Each of a small quadcopter's four motor pods ends in a foot that it stands on, which also closes the pod and hides the leads. From the floor on the rotor's axis, x outward from the hinge, the pod's 8.3 mm rim is at z 12.55, the 6 mm motor ends at z 8.2, two 0.7 mm leads leave its bottom for a 1.9 mm channel in the arm at x -5.2 to -2, and the pod has a barb 2.2 mm wide, with its top at z 18.2 and its tip at x 4.68. Under the barb the pod's rim has a notch 5 mm wide, from x 1.5 outward and up to z 13.75. Toward the hinge the channel runs on under the arm's beam, open below, and narrows from 4.0 mm at x -4.15 to 3.1 mm at x -10. A removable guard's 8.0 mm spring collar grips from below, with a 5 mm gap toward the hinge and two 0.25 mm beads at z 11.3, x -2.1 to 0.3; folded, a twin foot stands mirrored in a plane 5.5 mm from the axis, at 45° to x, a hand may lift here with 10 N, and 1,200,000 are needed a year.

Hollow ABS does all the jobs in one moulding. A 6.1 mm seat centres the motor's end and leaves it 0.2 mm of end play. Below it the leads turn, then climb a duct 4.8 mm wide on the hinge side, which fits the gap in the guard's collar and keeps the guard from turning. A short strip closes the start of the arm's channel.

Outboard, two legs and a bar hook over the barb. The cavity reaches between the legs to form the hook, so no slide is needed. The latch's outer corners are rounded by 0.5 mm, which leaves 0.55 mm between two folded feet.

The legs are short. Passing the barb strains them by 1.5 × 1.1 × 0.5 / 4.65² = 3.8 %. That is for one fitting, not for regular use, and has to be tested.

The rim has a notch on each side, with a sloping sill, so that the guard's beads click in and can be pulled out again. A 10 N lift goes straight into the pod's rim.

The model, in CadQuery:

```python
"""Foot."""

from math import hypot, radians, sqrt, tan
import cadquery as cq

ROTOR_XY = 28.5
HINGE_XY = 17
ARM_L = (ROTOR_XY - HINGE_XY) * sqrt(2)
WALL = 0.95
DRAFT = 0.6
GAP = 0.1
SPLIT_Z = 12.5
LOBE_R = 5.5
END_PLAY = 0.1
ARM_Z = SPLIT_Z + END_PLAY / 2
BEAM_ROOT, BEAM_END = 2, 3.25  # half widths on the hinge's axis and on the rotor's
STEP_R = LOBE_R + 0.25
POD_D = 8.3
POD_Z = 23.6
CROWN_Z = 24.3
MOTOR_D = 6
MOTOR_L = 15
MOTOR_TOP = CROWN_Z - 1.1
MOTOR_Z = MOTOR_TOP - MOTOR_L
MOTOR_END_PLAY = 0.2
LATCH_W, LATCH_SLOT, LATCH_T, LATCH_R, LATCH_ROOT_Z, LATCH_TOP, LATCH_PLAY = 4.8, 2.6, 1.1, 0.5, 13.7, 19.6, 0.15
LATCH_X = POD_D / 2 + 0.03
BARB_Z = 18.2
FOOT_D, FOOT_KNEE_Z, FOOT_TOE_X, TOE_R = 8.2, 7.2, -1.9, 3.5
DUCT_X, DUCT_W, DUCT_SLOT = 5.2, 4.8, 1.9
BEAD_H, BEAD_Z, BEAD_X = 0.25, 11.3, (-2.1, 0.3)  # two beads in the collar click into notches in the foot, and let go at about 9 N


def beam_half(x):
    return BEAM_ROOT + (BEAM_END - BEAM_ROOT) * x / ARM_L


def rod(d, z0, z1, draft):
    """An upright round feature, d across at z0; with draft it narrows toward z1."""
    height = abs(z1 - z0)
    direction = cq.Vector(0, 0, 1 if z1 > z0 else -1)
    cone = cq.Solid.makeCone(d / 2, d / 2 - height * tan(radians(draft)), height, cq.Vector(0, 0, z0), direction)
    return cq.Workplane(obj=cone)


def tapered(x0, x1, y0, y1, z0, z1, draft=DRAFT):
    """A block that has these sides at z0 and narrows toward z1."""
    lean = abs(z1 - z0) * tan(radians(draft))
    return (
        cq.Workplane(origin=((x0 + x1) / 2, (y0 + y1) / 2, z0))
        .rect(x1 - x0, y1 - y0)
        .workplane(offset=z1 - z0)
        .rect(x1 - x0 - 2 * lean, y1 - y0 - 2 * lean)
        .loft(ruled=True)
    )


def beam_plan(x0, x1, z, inset=0.0):
    return (
        cq.Workplane(origin=(-ARM_L, 0, z))
        .polyline([(x0, inset - beam_half(x0)), (x1, inset - beam_half(x1)), (x1, beam_half(x1) - inset), (x0, beam_half(x0) - inset)])
        .close()
    )


def latch_plan(x0, z):
    """Its round corners let the two rear feet fold side by side."""
    length = LATCH_X + LATCH_T - x0
    plan = cq.Sketch().rect(length, LATCH_W).vertices(">X").fillet(LATCH_R).reset()
    return cq.Workplane(origin=(x0 + length / 2, 0, z)).placeSketch(plan)


def foot_side(inset=0.0):
    """The foot's slanted sole, seen from the side."""
    run, rise = FOOT_D / 2 - FOOT_TOE_X, FOOT_KNEE_Z
    lift = inset * hypot(run, rise) / run
    toe_x = FOOT_TOE_X + (inset - lift) * run / rise
    heel_x = DUCT_X + 2
    heel_z = (heel_x - FOOT_TOE_X) * rise / run + lift
    return (
        cq.Workplane("XZ", origin=(0, FOOT_D, 0))
        .polyline([(-DUCT_X - 1, inset), (toe_x, inset), (heel_x, heel_z), (heel_x, POD_Z), (-DUCT_X - 1, POD_Z)])
        .close()
        .extrude(2 * FOOT_D)
        .edges(cq.selectors.NearestToPointSelector((toe_x, 0, inset)))
        .fillet(TOE_R - inset)
    )


def foot_room():
    """The motor's seat, the duct, and the room in which the leads turn.."""
    floor = MOTOR_Z - MOTOR_END_PLAY
    return (
        rod(MOTOR_D - 0.9, floor, 0, draft=DRAFT)
        .union(tapered(WALL - DUCT_X, 0, -DUCT_SLOT / 2, DUCT_SLOT / 2, ARM_Z + 1, 0))
        .union(rod(MOTOR_D + GAP, floor, LATCH_ROOT_Z, draft=-DRAFT))
        .intersect(foot_side(WALL))
    )


def latch_window():
    return tapered(FOOT_D / 2, DUCT_X + 1, -LATCH_SLOT / 2, LATCH_SLOT / 2, ARM_Z, BARB_Z + LATCH_PLAY)


def foot_notches():
    """One in each side of the rim, with a sloping sill, for the guard's beads.."""
    r, floor = FOOT_D / 2 - BEAD_H - 0.03, BEAD_Z + 0.03
    span = cq.Workplane(origin=((BEAD_X[0] + BEAD_X[1]) / 2, 0, 0)).box(
        BEAD_X[1] - BEAD_X[0] + 4 * GAP, 2 * FOOT_D, ARM_Z, centered=(True, True, False)
    )
    return (
        cq.Workplane("XZ")
        .polyline([(0, ARM_Z), (0, floor), (r, floor), (r + 0.6, floor - 0.6), (r + 0.6, ARM_Z)])
        .close()
        .revolve(360, (0, 0, 0), (0, 1, 0))
        .intersect(span)
    )


def make_foot():
    plan = (
        cq.Sketch()
        .rect(DUCT_X, DUCT_W)
        .vertices()
        .fillet(1.6)
        .reset()
        .push([(DUCT_X / 2, 0)])
        .circle(FOOT_D / 2)
        .reset()
        .clean()
    )
    foot = (
        cq.Workplane(cq.Plane(origin=(-DUCT_X / 2, 0, ARM_Z), xDir=(1, 0, 0), normal=(0, 0, -1)))
        .placeSketch(plan)
        .extrude(ARM_Z + 1, taper=DRAFT)
        .intersect(foot_side())
    )
    # latch: two legs and a bar that hooks over the pod's barb
    foot = foot.union(latch_plan(1.5, ARM_Z).extrude(LATCH_ROOT_Z - ARM_Z))
    foot = foot.union(latch_plan(LATCH_X, LATCH_ROOT_Z).extrude(LATCH_TOP - LATCH_ROOT_Z, taper=DRAFT))
    # strip that closes the beam's channel
    foot = foot.union(beam_plan(STEP_R + 0.5, ARM_L - DUCT_X + 0.9, ARM_Z, WALL + GAP).extrude(LATCH_T))
    return foot.cut(foot_room()).cut(latch_window()).cut(foot_notches())


result = make_foot()
```
